Where the belly of a small aircraft's pod ends and its tail cone rises, the pod touches the ground hard. A frame has to stiffen the 1 mm plastic shell at this place.

- Datum: heights from the pod's base line, half-widths from its centre line.
- Inner half-width of the shell: 15, 31, 40, 44, 42 and 23 mm at heights of 13, 32, 60, 106, 120 and 131 mm.
- Tape backs the shell's seam at the bottom and at the top, on the centre line. It is 0.3 mm thick, and reaches 16 mm to each side at the bottom and 10 mm at the top. The inner top is at 133 mm.
- A 3 mm plywood keel, 16 mm deep, runs through from 9 to 25 mm height. It is slotted from above down to 17 mm.
- Cooling air and three motor leads, side by side at 72 mm height, pass through. Keep at least 60 × 50 mm open.
- A heel-first landing sends 150 N up from the keel.

The keel sends its load into the middle of the frame, and the shell takes it at the edges. That calls for a deep sill at the bottom and little more than a rim elsewhere.

I cut the frame from 3 mm plywood by laser. The rim is 8 mm wide along the sides and 8.5 mm at the top, and the opening starts at 32 mm height. It is up to 72 mm wide, so air and leads pass freely.

A slit from below, up to 17 mm, halves the frame into the keel's slot. Above it the sill is 14.9 mm deep. Taken as a beam of 60 mm span, it sees 150 × 60 / 4 = 2,250 N·mm over a section modulus of 111 mm³, or 20 MPa. The glued edge shortens that span in practice.

The bottom and the top are cut straight, to bridge the seam's tape. The bottom edge lies at 14 mm height and reaches 17 mm to each side, past the tape. At 12.9 mm it would reach only 15 mm, and both its corners would run into the last 1 mm of the tape, which climbs to 13.6 mm there. The sill above the slit is equally deep either way.

CAD program (OpenSCAD, mm):

```openscad
// Heel frame. Takes the landing where the belly ends.

$fn = 96;

GLUE = 0.1;  // bond line
// station, half width, keel, spine, height of the widest point, power above it, power below it
POD_ROWS = [
    [-296, 52, 29, 133, 81, 2, 2],
    [-260, 53, 28, 134, 81, 2, 2],
    [-225, 55, 13, 136, 84, 2.3, 2.2],
    [-170, 58, 4, 138, 92, 3, 2.3],
    [-90, 61, 1, 140, 102, 3.4, 2.3],
    [0, 64, 2, 143, 112, 3.9, 2.3],
    [120, 65, 4, 143, 115, 3.9, 2.3],
    [240, 60, 6, 142, 112, 3.8, 2.3],
    [330, 52, 7, 139, 108, 3.4, 2.3],
    [400, 44, 8, 134, 106, 3, 2.3],
    [440, 39, 19, 133, 108, 2.4, 2.2],
    [470, 35, 45, 153, 120, 2.1, 2],
    [495, 33, 73, 175, 140, 2, 2],
    [520, 33, 104, 182, 150, 2, 2],
    [545, 32, 119, 183, 152, 2, 2],
    [570, 29, 124, 182, 153, 2, 2],
];
POD_WALL = 1;
POD_GLUE = 0.15;
POD_DRAFT = 3;
POD_INSIDE = -POD_WALL - POD_GLUE;
SEAM_BAND = 0.3;
HEEL_FRAME_Y = 390;
KEEL_WEB = 3;
KEEL_DEPTH = 16;
TAB_PLAY = 0.2;
SECTION_KNOTS = 48;
KNOT_FACETS = 12;

module rectangle(u, v) {
    translate([u[0], v[0]]) square([u[1] - u[0], v[1] - v[0]]);
}

function pod_rate(k) = (POD_ROWS[k + 1] - POD_ROWS[k]) / (POD_ROWS[k + 1][0] - POD_ROWS[k][0]);

function pod_slope(k) =
    k == 0 ? pod_rate(0) :
    k == len(POD_ROWS) - 1 ? pod_rate(k - 1) :
    let (a = pod_rate(k - 1), b = pod_rate(k))
    [for (i = [0 : len(a) - 1]) a[i] * b[i] > 0 ? 2 * a[i] * b[i] / (a[i] + b[i]) : 0];

// The row at any station, on curves that pass through the given rows and never overshoot them.
function pod_row(y) =
    let (
        k = min(max(len([for (row = POD_ROWS) if (row[0] <= y) row]) - 1, 0), len(POD_ROWS) - 2),
        h = POD_ROWS[k + 1][0] - POD_ROWS[k][0],
        t = (y - POD_ROWS[k][0]) / h
    )
    (1 + 2 * t) * pow(1 - t, 2) * POD_ROWS[k]
    + t * pow(1 - t, 2) * h * pod_slope(k)
    + t * t * (3 - 2 * t) * POD_ROWS[k + 1]
    + t * t * (t - 1) * h * pod_slope(k + 1);

function pod_skin(y, angle) =
    let (
        row = pod_row(y),
        half = row[1],
        widest = row[4],
        above = sin(angle) > 0,
        height = above ? row[3] - widest : widest - row[2],
        power = above ? row[5] : row[6],
        radius = pow(pow(abs(cos(angle) / half), power) + pow(abs(sin(angle) / height), power), -1 / power),
        lean = tan(POD_DRAFT) * min(power - 2, 1) * abs(radius * cos(angle)) / height
    )
    [radius * cos(angle), y, widest + radius * sin(angle) * (1 - lean)];

// A point of the pod at an angle round it (-90 the keel, 0 the port side, 90 the spine), or so far outside it.
function pod_point(y, angle, offset = 0) =
    offset == 0 ? pod_skin(y, angle) :
    let (
        n = cross(pod_skin(y + 1, angle) - pod_skin(y - 1, angle),
                  pod_skin(y, angle + 0.1) - pod_skin(y, angle - 0.1)),
        normal = n / norm(n)
    )
    pod_skin(y, angle) + [normal[0], 0, normal[2]] * offset / (1 - normal[1] * normal[1]);

// The control points of the closed cubic spline that passes through the given points.
function spline_controls(points) =
    let (n = len(points), reach = 16)
    [for (i = [0 : n - 1])
        sqrt(3) * ([for (k = [-reach : reach]) pow(sqrt(3) - 2, abs(k))]
                   * [for (k = [-reach : reach]) points[(i + k + n) % n]])];

function closed_spline(points) =
    let (c = spline_controls(points), n = len(points))
    [for (i = [0 : n - 1], j = [0 : KNOT_FACETS - 1])
        let (t = j / KNOT_FACETS)
        (pow(1 - t, 3) * c[(i + n - 1) % n]
         + (3 * t * t * t - 6 * t * t + 4) * c[i]
         + (-3 * t * t * t + 3 * t * t + 3 * t + 1) * c[(i + 1) % n]
         + t * t * t * c[(i + 2) % n]) / 6];

// The pod's inner section, laid flat.
module frame_outline(y, offset = POD_INSIDE) {
    polygon(closed_spline([
        for (i = [0 : SECTION_KNOTS - 1])
            let (p = pod_point(y, -90 + 360 * i / SECTION_KNOTS, offset))
            [p[0], p[2]]
    ]));
}

// The outline of a frame that fits the pod with both its faces.
module fitted_frame(y, thickness) {
    intersection() {
        frame_outline(y);
        frame_outline(y + thickness);
    }
}

// The slot for a tab.
module mortise(at, width, height) {
    translate(at) square([width + TAB_PLAY, height + TAB_PLAY], center = true);
}

// The height of a keel's lower edge, on the glass tape.
function keel_z(y) = pod_point(y, -89, POD_INSIDE - SEAM_BAND - GLUE)[2];

// The height at which a keel and a frame that crosses it are halved into each other.
function lap_z(y) = round(keel_z(y) + KEEL_DEPTH / 2);

// A frame that stands across a keel, cut straight over the glass tape.
module astride_keel(y, top) {
    intersection() {
        fitted_frame(y - KEEL_WEB / 2, KEEL_WEB);
        rectangle([-100, 100], [keel_z(y) + 4.65, top]);  // the tape climbs towards its edges
    }
}

HEEL_SILL = 32;
HEEL_SPINE = pod_point(HEEL_FRAME_Y, 90)[2];

linear_extrude(height = KEEL_WEB, center = true)
    difference() {
        astride_keel(HEEL_FRAME_Y, HEEL_SPINE - 3.5);
        intersection() {
            frame_outline(HEEL_FRAME_Y, POD_INSIDE - 8);
            rectangle([-100, 100], [HEEL_SILL, HEEL_SPINE - 12]);
        }
        mortise([0, lap_z(HEEL_FRAME_Y) / 2], KEEL_WEB, lap_z(HEEL_FRAME_Y));
    }
```
